Each roller of a three-roller pump turns on an axle that is fixed between two discs and travels round with them. The discs are 3 mm thick, have 3 mm holes and must stand 20 mm apart, 10 mm to each side of the roller's middle. The roller is bored 7.8 mm and runs on two 4 x 9 x 4 mm bearings, which are tight in it, lie from 5.5 to 9.5 mm on each side of its middle, and have inner rings 5.6 mm across. Once a turn the tube presses the roller toward the rotor's shaft with up to 100 N; the yearly need is 6,000, three for each pump.

The axle stands still in the discs, and the tube always presses it from the same side. Its bearings' inner rings therefore don't creep and can slide on, which makes assembly easy: the journals are 3.99 mm for the 4 mm bores.

It is turned from stainless 303, from both ends. The middle is 5 mm thick and ends 5.4 mm from the centre on each side, so the bearings have 0.1 mm of float and can't be clamped together. At 5 mm the shoulders touch only the 5.6 mm inner rings and clear the roller's bore by 1.4 mm.

The tips are 3.03 mm across and 3 mm long, pressed into the full thickness of the discs. The step up to the journal stops each disc at 10 mm, which sets the 20 mm between them. The highest stress is in the journals. With 50 N on each bearing, 4 mm from the middle of the disc, it is 50 x 4 / 6.2 = 32 MPa.

The model, in build123d:

```python
"""Axle."""

from build123d import *

ROLLER_L = 19
DISC_T = 3
SPAN = (19.5, 39.5)
SMALL = (4, 9, 4)
AXLE_END = 3
AXLE_WAIST = 5
ROLLER_FLOAT = 0.1
TIGHT = 0.03
SLIP = 0.01


def turned(*outline):
    """A round piece from its outline of (diameter, z)."""
    with BuildPart() as piece:
        with BuildSketch(Plane.XZ):
            Polygon(*[(d / 2, z) for d, z in outline], align=None)
        revolve(axis=Axis.Z)
    return piece.part


def axle_outline():
    """One half, from the tip to the middle."""
    span, end, journal, shoulder = (SPAN[1] - SPAN[0]) / 2, AXLE_END + TIGHT, SMALL[0] - SLIP, ROLLER_L / 2 - SMALL[2] - ROLLER_FLOAT
    return [(end - 0.6, span + DISC_T), (end, span + DISC_T - 0.3), (end, span), (journal, span), (journal, shoulder), (AXLE_WAIST, shoulder)]


half = axle_outline()

result = turned((0, -half[0][1]), *[(d, -z) for d, z in half], *half[::-1], (0, half[0][1]))
```
